In a robot's slewing drive this gear takes the motor's torque to the hollow input sleeve of a reducer, while a fixed cable pipe of 90 mm passes through its middle. Heights count from the sleeve's end face. The sleeve is 154 mm across, with six M8 threads on a 136 mm circle. The motor's pinion has 22 teeth of module 2.5, lies 172.5 mm off the axis and spans heights 8 to 38. A ball bearing of 110 x 140 x 16 mm sits at 49 to 65 and steadies the upper end. The motor peaks at 90 N m, and the gear turns at up to 760 rpm in grease. The housing leaves a radius of 240 mm. 800 a year.

A centre distance of 172.5 mm with 22 teeth of module 2.5 leaves 116 for the gear. The tooth force is 90 / 0.0275 = 3.3 kN. On a face of 26 mm that bends the teeth with about 113 MPa, which case-hardened 16MnCr5 carries for life. The face is 2 mm narrower than the pinion's at each end, so it always meshes over its full width.

Turned from a ring, the piece combines gear, pilot and journal. A 4 mm deep recess centres it on the sleeve, and the 110 mm journal above enters the bearing. Both are ground after hardening, so the teeth run true to them. The 98 mm bore clears the pipe by 4 mm all round.

Six M8 screws pass through the web with their heads sunk. Their friction holds 6 x 27.7 kN x 0.15 x 68 mm = 1.7 kN m, against a peak of 0.47. The teeth are hobbed 0.04 mm thin for backlash.

The part in FreeCAD (millimetres):

```python
"""Centre gear. The sleeve's end face, from which heights count, lies at z = 327."""

import math
import FreeCAD as App
import Part
from FreeCAD import Vector

SPIGOT_PLAY = 0.03  # H7
CLEARANCE = 9
COUNTERBORE = 15
JOURNAL = 110 + 0.012  # k5 over 80
CHAMBER_TOP = 376
MODULE, TEETH = 2.5, 116
FACE = (337, 363)
SLEEVE_TOP, SLEEVE, PCD = 327, 154, 136
BACKLASH = 0.04  # off each tooth. A gear grinder finishes the hardened flanks to ISO 1328 grade 5; here they are hobbed to that size
Z = Vector(0, 0, 1)


def polar(r, angle, z):
    return Vector(r * math.cos(math.radians(angle)), r * math.sin(math.radians(angle)), z)


def turned(profile):
    """Revolves a half section (r, z) about the z axis."""
    points = [Vector(r, 0, z) for r, z in profile]
    return Part.Face(Part.makePolygon(points + points[:1])).revolve(Vector(), Z, 360)


def tooth_gaps(module, teeth, thinned, start, end):
    """The gaps between involute teeth of 20 degrees; a tooth stands on +x."""
    pitch, angle = module * teeth / 2, math.radians(20)
    base, root, tip = pitch * math.cos(angle), pitch - 1.25 * module, pitch + module + 0.5

    def flank(r, way):
        roll = math.acos(base / r)
        half_tooth = (math.pi * module / 2 - thinned) / (2 * pitch) + math.tan(angle) - angle - math.tan(roll) + roll
        return polar(r, way * (180 / teeth - math.degrees(half_tooth)), start)

    right, left = [[flank(r, way) for r in (root, (root + tip) / 2, tip)] for way in (-1, 1)]
    outline = Part.Wire([
        Part.Arc(*right).toShape(),
        Part.LineSegment(right[2], left[2]).toShape(),
        Part.Arc(*left[::-1]).toShape(),
        Part.LineSegment(left[0], right[0]).toShape(),
    ])
    gap = Part.Face(outline).extrude(Vector(0, 0, end - start))
    return [gap.rotated(Vector(), Z, (180 + 360 * k) / teeth) for k in range(teeth)]


start, end = SLEEVE_TOP - 4, CHAMBER_TOP + 16
sleeve_r = (SLEEVE + 16) / 2
tip_r = MODULE * (TEETH + 2) / 2
boss_r = 116 / 2
journal_r = JOURNAL / 2
spigot_r = (SLEEVE + SPIGOT_PLAY) / 2
bore_r = 98 / 2
edge = 0.5

outer = [
    (sleeve_r - edge, start), (sleeve_r, start + edge), (sleeve_r, FACE[0]),
    (tip_r - edge, FACE[0]), (tip_r, FACE[0] + edge), (tip_r, FACE[1] - edge), (tip_r - edge, FACE[1]),
    (boss_r, FACE[1]), (boss_r, CHAMBER_TOP - edge), (boss_r - edge, CHAMBER_TOP),
    (journal_r, CHAMBER_TOP), (journal_r, end - edge), (journal_r - edge, end),
]
bore = [
    (spigot_r + edge, start), (spigot_r, start + edge), (spigot_r, SLEEVE_TOP),
    (bore_r + edge, SLEEVE_TOP), (bore_r, SLEEVE_TOP + edge), (bore_r, end - edge), (bore_r + edge, end),
]

wheel = turned(outer + bore[::-1])
wheel.rotate(Vector(), Z, 180 / TEETH)  # the seam falls in a tooth gap
wheel = wheel.cut(tooth_gaps(MODULE, TEETH, BACKLASH, *FACE))

holes = []
for k in range(6):
    at = polar(PCD / 2, 60 * k, FACE[1])
    holes.append(Part.makeCylinder(CLEARANCE / 2, 37, at, -Z))
    holes.append(Part.makeCylinder(COUNTERBORE / 2, 9, at, -Z))

result = wheel.cut(holes)
Part.show(result)
```
